This is the small gear on a brushed motor in a geared rotor drive; 200,000 a year. It turns at up to 37,500 rpm with 1.1 mN m, and 1.8 mN m at peak.

The motor's plain shaft is 1 mm across and sticks out 4.9 mm from the front face; a 3.2 mm boss takes up the first 0.6 mm. The wheel it drives is acetal: module 0.4, 55 teeth, 20° pressure angle, profile shift -0.3, on an axis 13.2 mm away. Its teeth lie between 2.1 and 4.3 mm from the motor's face, and can float 0.3 mm along the axis. The drive must reduce 5 to 1. It runs dry, in open air, and should be quiet.

A 5 to 1 ratio gives 11 teeth, and 0.4 × (11 + 55) / 2 = 13.2 mm matches the centres. Eleven standard teeth would be undercut at the root. A shift of +0.3 thickens them there, and the wheel's -0.3 keeps the centre distance.

At peak the tooth force is 1.8 / 2.2 = 0.8 N, which is light enough for plastic. PA6 runs dry against acetal, and moulding gives every tooth the same form at this number.

The teeth are 3.2 mm wide against the wheel's 2.2 mm, so the wheel stays in full mesh as it floats. The bore is 0.95 mm, a 0.05 mm press on the plain shaft, with 1.3 mm of wall between it and the tooth roots. A 0.2 mm chamfer leads the shaft in. Whether the press holds the peak torque when warm must be tested.

The model, in build123d:

```python
"""Pinion. All of it. Z runs toward the motor, from the pinion's far end, which sits 4.7 mm from the motor's front face."""

import math
from build123d import *

MODULE = 0.4
PINION_TEETH = 11
SHIFT = 0.3
BACKLASH = 0.08
MOTOR_SHAFT = 1
PINION_PRESS = 0.05
PINION_WIDE = 3.2


def polar(r, degrees):
    return r * math.cos(math.radians(degrees)), r * math.sin(math.radians(degrees))


def teeth(count, shift, addendum):
    """An involute spur outline of 20 degrees, with a tooth on +x."""
    pitch, angle = MODULE * count / 2, math.radians(20)
    base, root, tip = pitch * math.cos(angle), pitch - MODULE * (1.25 - shift), pitch + MODULE * (addendum + shift)
    involute = lambda a: math.tan(a) - a
    thick = MODULE * (math.pi / 2 + 2 * shift * math.tan(angle)) - BACKLASH / 2
    half = lambda r: math.degrees(thick / (2 * pitch) + involute(angle) - involute(math.acos(min(base / r, 1))))
    start = max(base, root)
    radii = [start, start + 0.4 * (tip - start), tip]
    edges = []
    for middle in (360 * k / count for k in range(count)):
        rising, falling = ([polar(r, middle + s * half(r)) for r in radii] for s in (-1, 1))
        feet = [polar(root, middle + a) for a in (-half(root), half(root), 360 / count - half(root))]
        edges += [Edge.make_three_point_arc(*rising), Edge.make_line(rising[-1], falling[-1]), Edge.make_three_point_arc(*falling), Edge.make_line(*feet[1:])]
        if base > root:
            edges += [Edge.make_line(feet[0], rising[0]), Edge.make_line(falling[0], feet[1])]
    return Face(Wire(edges))


with BuildPart() as pinion:
    with BuildSketch():
        add(teeth(PINION_TEETH, SHIFT, 0.9))
        Circle((MOTOR_SHAFT - PINION_PRESS) / 2, mode=Mode.SUBTRACT)
    extrude(amount=PINION_WIDE)
    chamfer(pinion.edges().filter_by(lambda e: e.is_closed).sort_by(Axis.Z)[-1], 0.2)

result = pinion.part
```
